We need 1,500 shafts a year to join a small motor's rotor to the cam of a strain wave gear, at up to 1.23 N m and 1,530 rpm, with 80 N of thrust. Measured from the rear end, they carry a bearing of 8 mm bore from 2.5 to 8.5 mm, a rotor hub of 10 mm bore from 17.5 to 24 mm, a bearing of 12 mm bore from 26 to 32 mm with a 1 mm circlip ahead of it, a 12 mm seal lip at about 37 mm, and the cam, 10 mm H6, from 39.5 to 48.5 mm; hub and cam have 3 by 3 by 8 keys. A magnet carrier with a 3.94 mm stem, 3.5 mm long, is glued into the rear end, where an angle sensor must not see the rotor's field, and the cam must go on from the front without blows.

The sensor rules out a magnetic shaft, so I take stainless 303. It is turned from both ends with stock left on, the keyways are milled, and all seats are ground between centres so that they run true together. The cones in both ends are 60°, with mouths of 3.8 mm in front and 4.6 mm at the rear, so ordinary centres bear on their whole flanks; in 90° cones they would bear only on the inner edges.

A 14 mm collar parts rotor hub and front bearing and takes the cam's forward thrust. A circlip groove holds the bearing from the other side, and its circlip takes the thrust toward the rear. The diameters step down from the collar to both ends, so every part slides freely to its own seat. The seal land is 11.95 mm, which lets the 12 mm bearing pass. The hub's seat is 10.02 mm and the cam's 10.013 mm, both light presses. The cam's can be as little as 0.001 mm tight, so it is also set with a removable retaining compound, to hold the 80 N forward.

An M3 thread in the front end draws the cam on. Its keyway runs out at the end, so the cam can follow its key. Below a keyway an 8.2 mm circle remains, where 1.23 N m gives about 11 MPa, so strength isn't critical.

The part in CadQuery (millimetres):

```python
"""Motor shaft. Non-magnetic, so that the rotor's field doesn't reach the encoder. z runs forward, toward the cam, and the rear end lies at z = -24.5; the keyways face +x."""

from math import radians, tan
import cadquery as cq

EDGE = 0.3
LEAD_IN = 0.5
PRESS = 0.02  # on the diameter of a pressed hub
M3 = 3
M3_PITCH = 0.5
DRILL_POINT = 140
CENTRE_ANGLE = 60  # of the cones in both ends: the seats are ground between centres
SHAFT_END, SHAFT_END_D, CAM_SHOULDER, CENTRE_D = 23.7, 10, 15, 3.8
SHAFT_THREAD_L, SHAFT_DRILL_L = 5, 7  # M3 for drawing the cam on, depth
KEY_W = 3
KEY_L = 8
KEYWAY_H = 1.8
FRONT_BORE = 12
FRONT_W = 6
FRONT_AT = 1.5
REAR_BORE = 8
REAR_W = 6
REAR_AT = -22
SHAFT_CLIP_D = 11.5
SHAFT_CLIP_T = 1
CLIP_PLAY = 0.1
SEAL_LAND_D = 11.95
COLLAR_D, COLLAR_BACK, SHAFT_WAIST_D, SHAFT_BACK = 14, -0.5, 9.9, -24.5
ROTOR_KEY_AT = -5
ROTOR_SEAT_BACK = ROTOR_KEY_AT - KEY_L / 2 - LEAD_IN
STEM_D = 4
STEM_HOLE_L = 5.5
REAR_CENTRE_D = 4.6


def turned(*corners):
    """A closed half section, given by its corners (diameter, z), revolved about z."""
    points = [(d / 2, z) for d, z in corners]
    return cq.Workplane("XZ").polyline(points).close().revolve(360, (0, 0, 0), (0, 1, 0))


def ring(inside, outside, back, front):
    """A plain ring or groove."""
    return turned((inside, back), (outside, back), (outside, front), (inside, front))


def point_of(d):
    """How far a drill's point runs on beyond its full diameter."""
    return d / 2 / tan(radians(DRILL_POINT / 2))


def cone_of(d):
    """How deep a centre's cone runs while it narrows by d."""
    return d / 2 / tan(radians(CENTRE_ANGLE / 2))


def tapped(d, pitch, thread_l, drill_l):
    """A blind tapped hole that goes down from z = 0: thread, then tap drill."""
    core = d - pitch
    return turned((0, 0), (d, 0), (d, -thread_l), (core, -thread_l), (core, -drill_l), (0, -drill_l - point_of(core)))


HUB_SEAT_D = SHAFT_END_D + PRESS
JOURNAL_FIT = 0.005  # k5 under the bearings
CAM_FIT = 0.013  # n5 in the cam's bore, which is ordered H6
CAM_SEAT_D = SHAFT_END_D + CAM_FIT
KEYWAY_FLOOR, KEYWAY_W = SHAFT_END_D / 2 - KEYWAY_H, KEY_W - PRESS  # P9

shaft = turned(
    (0, SHAFT_BACK + STEM_HOLE_L + point_of(STEM_D)), (STEM_D, SHAFT_BACK + STEM_HOLE_L),
    (STEM_D, SHAFT_BACK + cone_of(REAR_CENTRE_D - STEM_D)), (REAR_CENTRE_D, SHAFT_BACK),
    (REAR_BORE + JOURNAL_FIT - 2 * EDGE, SHAFT_BACK), (REAR_BORE + JOURNAL_FIT, SHAFT_BACK + EDGE),
    (REAR_BORE + JOURNAL_FIT, REAR_AT + REAR_W),
    (SHAFT_WAIST_D, REAR_AT + REAR_W), (SHAFT_WAIST_D, ROTOR_SEAT_BACK - LEAD_IN),
    (HUB_SEAT_D, ROTOR_SEAT_BACK), (HUB_SEAT_D, COLLAR_BACK),
    (COLLAR_D, COLLAR_BACK), (COLLAR_D, FRONT_AT),
    (FRONT_BORE + JOURNAL_FIT, FRONT_AT), (FRONT_BORE + JOURNAL_FIT, FRONT_AT + FRONT_W),
    (SEAL_LAND_D, FRONT_AT + FRONT_W), (SEAL_LAND_D, CAM_SHOULDER - EDGE), (SEAL_LAND_D - 2 * EDGE, CAM_SHOULDER),
    (CAM_SEAT_D, CAM_SHOULDER), (CAM_SEAT_D, SHAFT_END - EDGE), (CAM_SEAT_D - 2 * EDGE, SHAFT_END),
    (CENTRE_D, SHAFT_END), (0, SHAFT_END - cone_of(CENTRE_D)),
)
shaft = shaft.cut(ring(SHAFT_CLIP_D, COLLAR_D, FRONT_AT + FRONT_W, FRONT_AT + FRONT_W + SHAFT_CLIP_T + CLIP_PLAY))
shaft = shaft.cut(tapped(M3, M3_PITCH, SHAFT_THREAD_L, SHAFT_DRILL_L).translate((0, 0, SHAFT_END)))

# the rotor's keyway is closed, the cam's runs out at the end
keyways = (
    cq.Workplane("YZ")
    .workplane(offset=KEYWAY_FLOOR)
    .moveTo(0, ROTOR_KEY_AT)
    .slot2D(KEY_L, KEYWAY_W, 90)
    .moveTo(0, SHAFT_END)
    .slot2D(2 * KEY_L, KEYWAY_W, 90)
    .extrude(KEY_W)
)

result = shaft.cut(keyways)
```
